This part closes the underside of a micro servo for a 23 × 12 mm bay and is clamped to the 22.9 × 11.9 mm body above it, which has R1 corners. From the centre of the base plane, z up and x toward the lead: the seam is at z 7.7, where a spigot 21.62 × 10.62 mm reaches 0.6 down and swings round the screws at R1.24; four M1.2 thread-forming screws at (±10.45, ±4.95) end at z 5.3; a board 10.4 wide and 0.8 thick, bare along its long edges, needs support at z 3 between x −0.3 and 10.7; a Ø10 motor hangs at x −5.8, with wires down to z 0.8 over a 0.1 insulating film; and the lead's rubber neck, 4.6 wide and 2.2 high, leaves through the +x end just under the seam. It carries only screw clamping and tugs on the lead, 10,000 a year.

The screws must form lasting threads close to the corners, so I mill the cup from 6061-T6 rather than mould it. Walls and floor are 0.6, which leaves 0.1 between the film and the motor's wires.

The cavity follows the spigot with 0.04 of play and swings round a pillar at each screw. Its inside corners are R1.3, so a 2.5 mm cutter can run round them, and a 0.3 chamfer leads the spigot in. Below z 3 the room narrows by 0.5 on each long side from x 1 onward. These two ledges carry the board's edges; the motor's end stays at full width.

The pilots are Ø1.1 and 3.4 deep. The screws enter 2.4, and the last 1 mm keeps them from bottoming. A notch 4.6 wide and 2 deep in the end wall squeezes the rubber neck by 0.2 once the seam closes. The outer base edge gets a 0.15 chamfer.

The part in CadQuery (millimetres):

```python
"""Cup."""

import math

import cadquery as cq

LENGTH, WIDTH, CORNER_R = 22.9, 11.9, 1
CUP_H = 7.7
WALL = 0.6
INSIDE_R = 1.3  # inside corners, for a 2.5 cutter
PILLAR_R = 1.2  # metal round each case screw
BASE_EDGE = 0.15
LEAD_IN = 0.3
FLOOR = 0.6
LEDGE_Z, LEDGE_W, LEDGE_X = 3, 0.5, 1  # two shelves in the cup carry the board
SCREWS_X, SCREWS_Y = LENGTH - 2 * CORNER_R, WIDTH - 2 * CORNER_R
SCREW_HOLE_D = 1.3
PILOT_D, PILOT_L = 1.1, 3.4  # the forming size for M1.2 x 0.25
GROMMET_NECK_W = 4.6
GROMMET_NECK_H = 2

ROOM_X, ROOM_Y = LENGTH / 2 - WALL, WIDTH / 2 - WALL
LEDGE_Y = ROOM_Y - LEDGE_W
LEDGE_R = INSIDE_R - 0.02  # corners made by the ledges

# where the pillars meet the walls and the ledges, and their innermost points
PILLAR_REACH = math.sqrt(PILLAR_R**2 - (CORNER_R - WALL) ** 2)
PILLAR_X, PILLAR_Y = SCREWS_X / 2 - PILLAR_REACH, SCREWS_Y / 2 - PILLAR_REACH
PILLAR_LEDGE_X = SCREWS_X / 2 - math.sqrt(PILLAR_R**2 - (SCREWS_Y / 2 - LEDGE_Y) ** 2)
PILLAR_MID_X = SCREWS_X / 2 - PILLAR_R * math.sqrt(0.5)
PILLAR_MID_Y = SCREWS_Y / 2 - PILLAR_R * math.sqrt(0.5)

# where the rounded end of each ledge leaves the wall
LEDGE_START_X = LEDGE_X - math.sqrt(LEDGE_R**2 - (LEDGE_R - LEDGE_W) ** 2)


def room():
    """The inside of the cup, which swings round the four screw pillars."""
    return (
        cq.Workplane("XY", origin=(0, 0, LEDGE_Z))
        .moveTo(-ROOM_X, 0)
        .lineTo(-ROOM_X, PILLAR_Y)
        .threePointArc((-PILLAR_MID_X, PILLAR_MID_Y), (-PILLAR_X, ROOM_Y))
        .lineTo(PILLAR_X, ROOM_Y)
        .threePointArc((PILLAR_MID_X, PILLAR_MID_Y), (ROOM_X, PILLAR_Y))
        .lineTo(ROOM_X, 0)
        .mirrorX()
        .extrude(CUP_H)
        .edges("|Z")
        .filter(lambda e: abs(e.Center().y) > 1)
        .fillet(INSIDE_R)
    )


def well():
    """The cup's room below the board's ledges."""
    return (
        cq.Workplane("XY", origin=(0, 0, FLOOR))
        .moveTo(-ROOM_X, 0)
        .lineTo(-ROOM_X, PILLAR_Y)
        .threePointArc((-PILLAR_MID_X, PILLAR_MID_Y), (-PILLAR_X, ROOM_Y))
        .lineTo(LEDGE_START_X, ROOM_Y)
        .tangentArcPoint((LEDGE_X, LEDGE_Y), relative=False)
        .lineTo(PILLAR_LEDGE_X, LEDGE_Y)
        .threePointArc((PILLAR_MID_X, PILLAR_MID_Y), (ROOM_X, PILLAR_Y))
        .lineTo(ROOM_X, 0)
        .mirrorX()
        .extrude(LEDGE_Z - FLOOR)
        # corners between the pillars and the walls
        .edges("|Z")
        .filter(
            lambda e: abs(e.Center().y) > 1
            and (e.Center().x < -1 or e.Center().x > ROOM_X - 0.01)
        )
        .fillet(INSIDE_R)
        # corners between the pillars and the ledges
        .edges("|Z")
        .filter(lambda e: abs(e.Center().x - PILLAR_LEDGE_X) < 0.01)
        .fillet(LEDGE_R)
    )


cup = (
    cq.Workplane("XY")
    .rect(LENGTH, WIDTH)
    .extrude(CUP_H)
    .edges("|Z")
    .fillet(CORNER_R)
    .faces("<Z")
    .edges()
    .chamfer(BASE_EDGE)
    .cut(room())
)

# lead-in round the mouth
cup = (
    cup.faces(">Z")
    .edges(
        cq.selectors.BoxSelector(
            (-ROOM_X - 0.01, -ROOM_Y - 0.01, CUP_H - 0.1),
            (ROOM_X + 0.01, ROOM_Y + 0.01, CUP_H + 0.1),
        )
    )
    .chamfer(LEAD_IN)
)

cup = cup.cut(well())

grommet_neck = cq.Workplane("XY").box(4 * WALL, GROMMET_NECK_W, GROMMET_NECK_H).translate(
    (LENGTH / 2, 0, CUP_H - GROMMET_NECK_H / 2)
)
cup = cup.cut(grommet_neck)

cup = (
    cup.workplane(origin=(0, 0, CUP_H))
    if False
    else cup.copyWorkplane(cq.Workplane("XY", origin=(0, 0, CUP_H)))
)
result = cup.rarray(SCREWS_X, SCREWS_Y, 2, 2).cskHole(PILOT_D, SCREW_HOLE_D, 90, depth=PILOT_L)
```
